The pitching block at the end of a robot arm, carrying the tool's reducer. It turns ±105° in a fork 62 mm wide.

Origin: where the pitch axis (z) meets the tool axis, which points forward.

- z = +28.5: pitch reducer's output, 36 mm, six M4 threads on 22; screws come from inside.
- Opposite side: hollow axle, 31 mm spigot, flange 45 × 4 seated at z = -26, four M3 on 38.
- Forward: tool reducer, body 40 mm from 12 to 31, flange 54 seated at 31, eight M2.5 on 47.5; a 55 mm ring covers it from 35.
- In the middle: two mitre gears about 21 mm across, on both axes, reaching 20 mm from the origin.
- From the axle's side: a 4 mm gauge pin, put in only to zero the axis at 0° pitch, passes through the fork's cheek and enters the block 4 mm deep, at radius 29.5, 25° below forward.
- On top: one M4 thread, left free.

A 5 mm pin in the fork, radius 28.5, behind the axis, reaches to z = -21 and must stop the block 3° past each end, on rubber. Keep within 60 mm of the pitch axis at the back. Peak torque 18 N m, 50 if the brake slips. Indoors, 100 a year.

Bores on two square axes must meet true, and the block is small, so it is milled from 6061 square bar in four directions: axle side, pitch reducer's side, front, then top for one M4 thread.

It is 60 mm wide, 1 mm clear of each cheek. Its back is rounded to 33 mm about the pitch axis, following the stop's groove, and its front is flat at 36 mm with the corners coned off.

The 31 mm bore from the axle's side lets one mitre gear and the six M4 screws in, and ends in a floor 4.5 mm thick under the reducer's hub. At 50 N m each screw carries 50 / 0.011 / 6 = 760 N.

A curved groove, 6 mm wide and 10 deep, lets the stop pin pass. It runs about 131° each way, leaving room for a rubber pad at each end. Only 1.5 mm of wall stands outside it, and 0.7 at the chamfered rim, the block's thinnest place.

The part in FreeCAD (millimetres):

```python
"""Wrist body. Z is the pitch axis, X points rearward (the tool axis points to -X) and Y up."""

import math
import FreeCAD as App
import Part
from FreeCAD import Vector

RANGES = {"waist": (-145, 175), "shoulder": (-15, 130), "elbow": (-252, 8), "forearm roll": (-170, 170), "wrist pitch": (-105, 105), "tool roll": (-360, 360)}
OVERRUN = 3                 # degrees from a software limit to its stop
TO_ROLL = App.Placement(Vector(), App.Rotation(Vector(0, 1, 0), -90))
FLIP = App.Rotation(Vector(1, 0, 0), 180)
CLEARANCE = {2.5: 2.9, 3: 3.4, 4: 4.5, 5: 5.5, 6: 6.6, 8: 9}
PITCH = {2.5: 0.45, 3: 0.5, 4: 0.7, 5: 0.8, 6: 1, 8: 1.25}
LEAD_IN = 0.5
SMALL_GAUGE = 4


# A pattern of like holes: places, diameter, depth, core diameter, drilled depth.
# Each place has its Z out of the face.
def tapped(places, d, depth):
    return places, d, depth, d - PITCH[d], depth + 3 * PITCH[d]


def reamed(places, d, depth):
    return places, d, depth, d - 0.2, depth + 3 * 0.5


def clear(places, d, depth):
    return places, CLEARANCE[d], depth + 0.01, None, None


def polar(r, angle):
    return r * math.cos(math.radians(angle)), r * math.sin(math.radians(angle))


def spots(points, z, down=False):
    return [App.Placement(Vector(x, y, z), FLIP if down else App.Rotation()) for x, y in points]


def ring(d, count, first=0):
    return [polar(d / 2, first + 360 * k / count) for k in range(count)]


def facing(point, way):
    return App.Placement(Vector(*point), App.Rotation(Vector(0, 0, 1), Vector(*way)))


PITCH_GEAR_HUB = 36
PITCH_GEAR_FACE = 28.5
PITCH_GEAR_TAPS = ring(22, 6, 30)
TOOL_GEAR_BODY = 40
TOOL_GEAR_Z = (12, 31, 35)
TOOL_GEAR_FIXING = ring(47.5, 8, 22.5)


def angle_of(width, r):
    """The angle that half this width takes up at radius r."""
    return math.degrees(math.asin(width / 2 / r))


WRIST_STOP_R = 28.5
WRIST_PIN = (5, 34)
WRIST_MASTER = (29.5, 205)
WRIST_HALF, WRIST_R, WRIST_FRONT, WRIST_NOSE = 30, 33, 36, 31
WRIST_BORE, WRIST_FLOOR, MITRE_ROOM, STOP_GROOVE, WRIST_PAD = 31, 24, (26, 23), (6, 10), 12
WRIST_PAD_FACE = RANGES["wrist pitch"][1] + OVERRUN + angle_of(WRIST_PIN[0], WRIST_STOP_R)
GROOVE_REACH = WRIST_PAD_FACE + math.degrees((WRIST_PAD - STOP_GROOVE[0] / 2) / WRIST_STOP_R)
STUB_FLANGE = (45, 4)
STUB_SCREWS = ring(38, 4, 45)
RING_D = 55
WRIST_HOLES = {
    "master": reamed(spots([polar(*WRIST_MASTER)], -WRIST_HALF, True), SMALL_GAUGE, 4),
    "gear": clear(spots(PITCH_GEAR_TAPS, WRIST_FLOOR, True), 4, WRIST_HALF - WRIST_FLOOR),
    "stub": tapped(spots(STUB_SCREWS, STUB_FLANGE[1] - WRIST_HALF, True), 3, 7),
    "ring": tapped([TO_ROLL * p for p in spots(TOOL_GEAR_FIXING, TOOL_GEAR_Z[1])], 2.5, 5),
    "top": tapped([facing((0, WRIST_R, 0), (0, 1, 0))], 4, 7)}


def placed(shape, place):
    return shape.transformed(place.toMatrix())


def disc(d, z0, z1):
    return Part.makeCylinder(d / 2, z1 - z0, Vector(0, 0, z0))


def arc_slot(r, reach, width):
    """A round-ended slot about the origin, from -reach to reach degrees."""
    def point(radius, angle):
        return Vector(*polar(radius, angle), 0)

    half = width / 2
    arcs = [
        Part.Arc(point(r + half, -reach), point(r + half, 0), point(r + half, reach)),
        Part.Arc(point(r + half, reach), point(r, reach) + point(half, reach + 90), point(r - half, reach)),
        Part.Arc(point(r - half, reach), point(r - half, 0), point(r - half, -reach)),
        Part.Arc(point(r - half, -reach), point(r, -reach) + point(half, -reach - 90), point(r + half, -reach))]
    return Part.Face(Part.Wire([a.toShape() for a in arcs]))


def prism(face, z0, z1):
    return face.translated(Vector(0, 0, z0)).extrude(Vector(0, 0, z1 - z0))


def turned(corners):
    """A solid of revolution about Z from corners (radius, z)."""
    points = [Vector(r, 0, z) for r, z in corners]
    return Part.Face(Part.makePolygon(points + points[:1])).revolve(Vector(), Vector(0, 0, 1), 360)


def seat(d, mouth, floor):
    """A bore from z = mouth to z = floor, with a lead-in."""
    way = math.copysign(LEAD_IN, floor - mouth)
    return turned([(0, mouth - way), (d / 2 + 2 * LEAD_IN, mouth - way), (d / 2, mouth + way), (d / 2, floor), (0, floor)])


def drill(places, d, depth, core, drilled):
    """Threads stand at their major diameter; a blind one has its core drilled three pitches deeper."""
    corners = [(0, 1), (d / 2, 1), (d / 2, -depth)]
    if core:
        corners += [(core / 2, -depth), (core / 2, -drilled)]
    tool = turned(corners + [(0, corners[-1][1])])
    return [placed(tool, place) for place in places]


def wrist_side(rounded):
    """The side view, with its front corners rounded or cut straight."""
    r = 4
    x, y = r - WRIST_FRONT, WRIST_R - r
    k = r * math.sqrt(0.5)

    def corner(start, middle, end):
        return Part.Arc(start, middle, end) if rounded else Part.LineSegment(start, end)

    top, bottom = Vector(0, WRIST_R, 0), Vector(0, -WRIST_R, 0)
    edges = [
        Part.Arc(bottom, Vector(WRIST_R, 0, 0), top),
        Part.LineSegment(top, Vector(x, WRIST_R, 0)),
        corner(Vector(x, WRIST_R, 0), Vector(x - k, y + k, 0), Vector(-WRIST_FRONT, y, 0)),
        Part.LineSegment(Vector(-WRIST_FRONT, y, 0), Vector(-WRIST_FRONT, -y, 0)),
        corner(Vector(-WRIST_FRONT, -y, 0), Vector(x - k, -y - k, 0), Vector(x, -WRIST_R, 0)),
        Part.LineSegment(Vector(x, -WRIST_R, 0), bottom)]
    return Part.Face(Part.Wire([e.toShape() for e in edges]))


def wrist_groove():
    """The fork's stop pin runs in it, between two pads."""
    return arc_slot(WRIST_STOP_R, GROOVE_REACH, STOP_GROOVE[0])


# Toward the ends the nose cone takes the front corners away, so they are round only in the middle.
middle = WRIST_HALF - 5
end = prism(wrist_side(False), middle, WRIST_HALF)
end = end.makeChamfer(0.8, [e for e in end.Edges if e.CenterOfMass.z > WRIST_HALF - 0.1])
body = prism(wrist_side(True), -middle, middle)
body = body.multiFuse([end, end.mirror(Vector(), Vector(0, 0, 1))]).removeSplitter()

tools = [
    placed(turned([(WRIST_NOSE, WRIST_FRONT), (WRIST_NOSE + 20, WRIST_FRONT), (WRIST_NOSE + 20, WRIST_FRONT - 20)]), TO_ROLL),
    disc(STUB_FLANGE[0] + 0.4, -WRIST_HALF, STUB_FLANGE[1] - WRIST_HALF),
    prism(wrist_groove(), -WRIST_HALF, STOP_GROOVE[1] - WRIST_HALF),
    seat(WRIST_BORE, STUB_FLANGE[1] - WRIST_HALF, WRIST_FLOOR),
    seat(PITCH_GEAR_HUB, WRIST_HALF, PITCH_GEAR_FACE),
    placed(disc(RING_D + 0.2, TOOL_GEAR_Z[1], WRIST_FRONT), TO_ROLL),
    placed(disc(MITRE_ROOM[0], -MITRE_ROOM[1], WRIST_FRONT), TO_ROLL),
    placed(seat(TOOL_GEAR_BODY, TOOL_GEAR_Z[1], TOOL_GEAR_Z[0] - 0.5), TO_ROLL)]
for holes in WRIST_HOLES.values():
    tools += drill(*holes)
for tool in tools:
    body = body.cut(tool)

result = body.removeSplitter()
Part.show(result)
```
